- Job: carries push and pull between the two rubber joints of a car's anti-roll bar link.
- Joints: two alike, with axes 63 mm apart and crossed at 90°. Each arrives finished, in a PA6-GF30 sleeve 31 mm in diameter and 21.5 mm long, with outer edges rounded to 0.8 mm.
- Each sleeve has three ribs to be gripped, 2.2 mm thick at 5.5 mm pitch. From the joint's axis they reach 18 mm on the outward 45° faces, and 20.5 mm at the sides and towards the other joint.
- Both rims of each sleeve stay uncovered.
- Loads: 2.8 kN along the link, both ways; 770 N along either joint's axis.
- Room: 120 x 55 x 55 mm. Brackets stand 19 mm either side of each joint's middle and reach 20 mm from its axis, and the link tilts 8°.
- Surroundings: -40 to 80 °C, salt water, grit.
- Quantity: 600,000 a year.

Two crossed joints have to be gripped all round, ribs included, so I mould the body over them in one shot. PA6-GF30 matches the sleeves, doesn't rust and suits 600,000 a year.

Each eye is a square on its corner, 44 mm across the flats, which leaves 4 mm of wall over the ribs at its outer faces. The eyes are 21 mm wide and clear the brackets at full tilt. A chamfered step round each rim ends the nylon on the sleeve's straight wall, below its rounded edge, where the mould can seal.

A solid 21 mm waist would cool slowly and form voids. Four pockets, 9 mm deep with 1° of draft, leave 2.8 mm webs. Where they cross, about 97 mm² runs straight through: 2,800 / 97 = 29 MPa. That is safe once but close to the fatigue limit, so it needs a fatigue test.

Two mould halves and two slides meet on the 2 mm edge radii. A keyhole-shaped recess, 0.1 mm deep, surrounds each sleeve's rim and the pocket beside it.

The model, in FreeCAD:

```python
"""Body."""

import FreeCAD as App
import Part
from FreeCAD import Vector
from math import asin, cos, pi, radians, sin, sqrt, tan

CENTRES = 63  # between the bolt axes
WIDTH = 21  # of eye and waist
EYE_FLATS = 44
NOSE_R, LOBE_R, WAIST_R = 21, 16, 22
EDGE_R = 2
MOUTH_D, MOUTH_DEPTH = 33, 0.6  # chamfered step round the sleeve's rim
POCKET_START, POCKET_W, POCKET_DEPTH, POCKET_DRAFT = 0.5, 11.4, 9, 1  # the far cheeks have the same pockets
POCKET_R, POCKET_TIP_R, POCKET_FLOOR_R, POCKET_EDGE_R = 2.5, 1.2, 0.8, 0.4
SEAM_D, SEAM_W, SEAM_START, SEAM_DEPTH = 36, 14, -1.5, 0.1  # keyhole seam round eye and pocket
SEAM_R, SEAM_BLEND_R = 3, 8
OUTER_D, OUTER_L = 31, 21.5
RIBS, RIB_PITCH, RIB_ROOT, RIB_DRAFT = 3, 5.5, 2.2, 2
RIB_COVER, RIB_REACH, RIB_CORNER_R, RIB_R = 4, 20.5, 1.5, 0.6
EYE_X = CENTRES / 2
CORNER = EYE_FLATS / sqrt(2)
CHEEK_Z = WIDTH / 2 - SEAM_DEPTH


def turn(part):
    """The bar end is the arm end, reversed and turned a quarter."""
    return part.rotated(Vector(), Vector(0, 0, 1), 180).rotated(Vector(), Vector(1, 0, 0), 90)


def fillet_upright(part, radius, x_min, x_max):
    """Round the edges along Z that lie between two x positions."""
    edges = [e for e in part.Edges if e.BoundBox.ZLength > 1 and x_min < e.CenterOfMass.x < x_max]
    return part.makeFillet(radius, edges)


def make_eye(length, inset=0):
    """Half of the link, from the middle of the waist to the nose."""
    half_width = WIDTH / 2 - inset
    corner = CORNER - inset * sqrt(2)
    side = [(0, half_width), (EYE_X - corner + half_width, half_width), (EYE_X, corner)]
    outline = [*side, (EYE_X + corner, 0), *[(x, -y) for x, y in reversed(side)], side[0]]
    wire = Part.makePolygon([Vector(x, y, -length / 2) for x, y in outline])
    eye = Part.Face(wire).extrude(Vector(0, 0, length))
    eye = fillet_upright(eye, WAIST_R + inset, 1, EYE_X - 1)
    eye = fillet_upright(eye, LOBE_R - inset, EYE_X - 1, EYE_X + 1)
    return fillet_upright(eye, NOSE_R - inset, EYE_X + corner - 1, EYE_X + corner + 1)


def make_rib_limit():
    """Inside the eye's outline, and cut off short of the pocket."""
    end = EYE_X - RIB_REACH
    waist = Part.makeBox(2 * end, WIDTH, 2 * OUTER_L, Vector(-end, -WIDTH / 2, -OUTER_L))
    limit = make_eye(OUTER_L, RIB_COVER).cut(waist)
    return fillet_upright(limit, RIB_CORNER_R, end - 1, end + 1)


def make_outer_sleeve():
    """The sleeve's outside, solid to the axis."""
    root, end = OUTER_D / 2, OUTER_L / 2
    tip = RIB_REACH + RIB_COVER
    root_half = RIB_ROOT / 2
    tip_half = root_half - (tip - root) * tan(radians(RIB_DRAFT))
    section = [(0, -end), (root, -end)]
    for i in range(RIBS):
        z = (i - (RIBS - 1) / 2) * RIB_PITCH
        section += [(root, z - root_half), (tip, z - tip_half), (tip, z + tip_half), (root, z + root_half)]
    section += [(root, end), (0, end), (0, -end)]
    wire = Part.makePolygon([Vector(EYE_X + r, 0, z) for r, z in section])
    sleeve = Part.Face(wire).revolve(Vector(EYE_X, 0, 0), Vector(0, 0, 1), 360)
    roots = [
        e
        for e in sleeve.Edges
        if isinstance(e.Curve, Part.Circle)
        and abs(e.Curve.Radius - root) < 0.01
        and abs(e.CenterOfMass.z) < end - 1
    ]
    sleeve = sleeve.makeFillet(RIB_R, roots).common(make_rib_limit())
    tips = [e for e in sleeve.Edges if not isinstance(e.Curve, (Part.Line, Part.Circle))]
    return sleeve.makeFillet(RIB_R, tips)


def make_pocket_outline(depth):
    """The pocket's outline at a depth, narrowed by the draft."""
    inset = depth * tan(radians(POCKET_DRAFT))
    z = depth - CHEEK_Z

    def on_arc(x, y, radius, angle):
        return Vector(x + radius * cos(angle), y + radius * sin(angle), z)

    corner_x, corner_y = POCKET_START + POCKET_R, POCKET_W / 2 - POCKET_R
    tip_y = POCKET_W / 2 - POCKET_TIP_R
    tip_to_eye = EYE_FLATS / 2 + POCKET_TIP_R
    tip_x = EYE_X - sqrt(tip_to_eye**2 - tip_y**2)
    tip_angle = -asin(tip_y / tip_to_eye)
    upper = [on_arc(corner_x, corner_y, POCKET_R - inset, a) for a in (pi, 3 * pi / 4, pi / 2)]
    upper += [
        on_arc(tip_x, tip_y, POCKET_TIP_R - inset, a)
        for a in (pi / 2, (pi / 2 + tip_angle) / 2, tip_angle)
    ]
    lower = [Vector(p.x, -p.y, p.z) for p in upper]
    curves = [
        Part.Arc(*upper[:3]),
        Part.LineSegment(upper[2], upper[3]),
        Part.Arc(*upper[3:]),
        Part.Arc(upper[5], Vector(EYE_X - EYE_FLATS / 2 - inset, 0, z), lower[5]),
        Part.Arc(lower[5], lower[4], lower[3]),
        Part.LineSegment(lower[3], lower[2]),
        Part.Arc(lower[2], lower[1], lower[0]),
        Part.LineSegment(lower[0], upper[0]),
    ]
    return Part.Wire([c.toShape() for c in curves])


def on_pocket_rim(edge):
    c = edge.CenterOfMass
    return (
        abs(abs(c.z) - CHEEK_Z) < 0.01
        and 0 < c.x < EYE_X - EYE_FLATS / 2 + 1
        and abs(c.y) < POCKET_W / 2 + 0.1
    )


mouth = Part.makeCone(MOUTH_D / 2, MOUTH_D / 2 - MOUTH_DEPTH, MOUTH_DEPTH, Vector(EYE_X, 0, -CHEEK_Z))

seam = Part.makeBox(EYE_X, SEAM_W, EDGE_R, Vector(SEAM_START, -SEAM_W / 2, -CHEEK_Z - EDGE_R))
seam = fillet_upright(seam, SEAM_R, SEAM_START - 1, SEAM_START + 1)
seam = seam.fuse(Part.makeCylinder(SEAM_D / 2, EDGE_R, Vector(EYE_X, 0, -CHEEK_Z - EDGE_R))).removeSplitter()
seam = fillet_upright(seam, SEAM_BLEND_R, EYE_X - SEAM_D / 2, EYE_X)

core = Part.makeLoft([make_pocket_outline(0), make_pocket_outline(POCKET_DEPTH)], True, True)
core = core.makeFillet(
    POCKET_FLOOR_R,
    [e for e in core.Edges if e.CenterOfMass.z > POCKET_DEPTH - CHEEK_Z - 0.01],
)
cheek = seam.fuse(mouth).fuse(core)

half = make_eye(WIDTH)
half = half.makeFillet(
    EDGE_R,
    [e for e in half.Edges if abs(e.CenterOfMass.z) > 1 and e.CenterOfMass.x > 0.1],
)
sleeve = make_outer_sleeve()

body = half.fuse(turn(half)).removeSplitter()
for _ in range(2):  # one end, then the other; the second turn brings the body back
    body = body.cut(sleeve).cut(cheek).cut(cheek.mirror(Vector(), Vector(0, 0, 1)))
    body = turn(body.makeFillet(POCKET_EDGE_R, [e for e in body.Edges if on_pocket_rim(e)]))

result = body
Part.show(result)
```
